Four blocks carry the pole shaft of a 4000 A breaker in front of its pole cases, one block to a case. At 1,000 breakers a year that makes 4,000.

The shaft is 25.4 mm steel and swings 46°. Its axis lies 52 mm in front of the case's flat face. Your block fills the rear half of the bearing; a steel cap 18 mm wide closes the front half, meeting the block in the plane of the axis. Two M8 screws, 30 mm above and below the axis, run through cap and block into threads in the case.

With the contacts closed, two pairs of links push the shaft forward, off the block, with about 1.5 kN. In a 150 kA fault the two contact carriers are thrown forward with an estimated 8 kN each, and the joint should stay shut even if all of that reaches the shaft. A washer on the case limits the block to 40 mm below the axis. It works indoors, behind covers.

This block is mainly a stiff spacer: the shaft pushes away from it, so what it feels is the clamping of its screws. To keep the joint shut they must clamp with more than 2 × 8 = 16 kN. The front face has about 740 mm² left beside bore and holes, so that is 22 MPa.

I chose bakelite, pressed from a charge. A thermoset holds screw tension where a thermoplastic would creep, and at 4,000 a year the tool forms the half bore and both screw holes without machining.

The block is 18 mm wide and 78 mm high at the case and 52 mm deep. All of it draws forward with 0.6° of draft, so it is 16.9 mm wide at the shaft. The screw holes taper the same way, from 10 to 8.9 mm, which keeps 4 mm of wall on both sides over their whole length. The bore is 25.6 mm, 0.2 mm over the shaft. The lower end stops 39 mm below the axis, 1 mm clear of the washer.

CAD program (FreeCAD, mm):

```python
"""Bearing block."""

import math

import FreeCAD as App
import Part
from FreeCAD import Vector

DEEP_DRAFT = 0.6
CLEAR = {3: 3.4, 4: 4.5, 5: 5.5, 6: 6.6, 8: 9, 10: 11}
SIDES = (-1, 1)
SHAFT = Vector(-52, 215, 0)
SHAFT_D = 25.4
BEARING_W = 18
BEARING_SCREW_Z = 30
BEARING_HALF = 39


def rounded_rect(y, wide, high, r):
    x, z = wide / 2 - r, high / 2 - r
    corners = []
    for start, cx, cz in ((0, x, z), (90, -x, z), (180, -x, -z), (270, x, -z)):
        angles = [math.radians(start + a) for a in (0, 45, 90)]
        corners.append([Vector(cx + r * math.cos(a), y, cz + r * math.sin(a)) for a in angles])
    edges = []
    for i, corner in enumerate(corners):
        edges.append(Part.Arc(*corner).toShape())
        edges.append(Part.LineSegment(corner[2], corners((i + 1) % 4)[0]).toShape()
                     if callable(corners) else
                     Part.LineSegment(corner[2], corners[(i + 1) % 4][0]).toShape())
    return Part.Wire(edges)


def drafted(wide, high, r, amount, angle):
    """An extrusion that narrows as it goes."""
    inset = amount * math.tan(math.radians(angle))
    return Part.makeLoft([
        rounded_rect(0, wide, high, r),
        rounded_rect(-amount, wide - 2 * inset, high - 2 * inset, r - inset),
    ], True, True)


def pocket(d, x, z, amount, angle):
    inset = amount * math.tan(math.radians(angle))
    return Part.makeCone(d / 2, d / 2 - inset, amount, Vector(x, 0, z), Vector(0, -1, 0))


BEARING_SCREWS = [(0, s * BEARING_SCREW_Z) for s in SIDES]

part = drafted(BEARING_W, 2 * BEARING_HALF, 3, -SHAFT.x, DEEP_DRAFT)
part = part.cut(Part.makeCylinder((SHAFT_D + 0.2) / 2, 2 * BEARING_W, Vector(-BEARING_W, SHAFT.x, 0), Vector(1, 0, 0)))
for x, z in BEARING_SCREWS:
    part = part.cut(pocket(CLEAR[8] + 1, x, z, -SHAFT.x, DEEP_DRAFT))

result = part
Part.show(result)
```
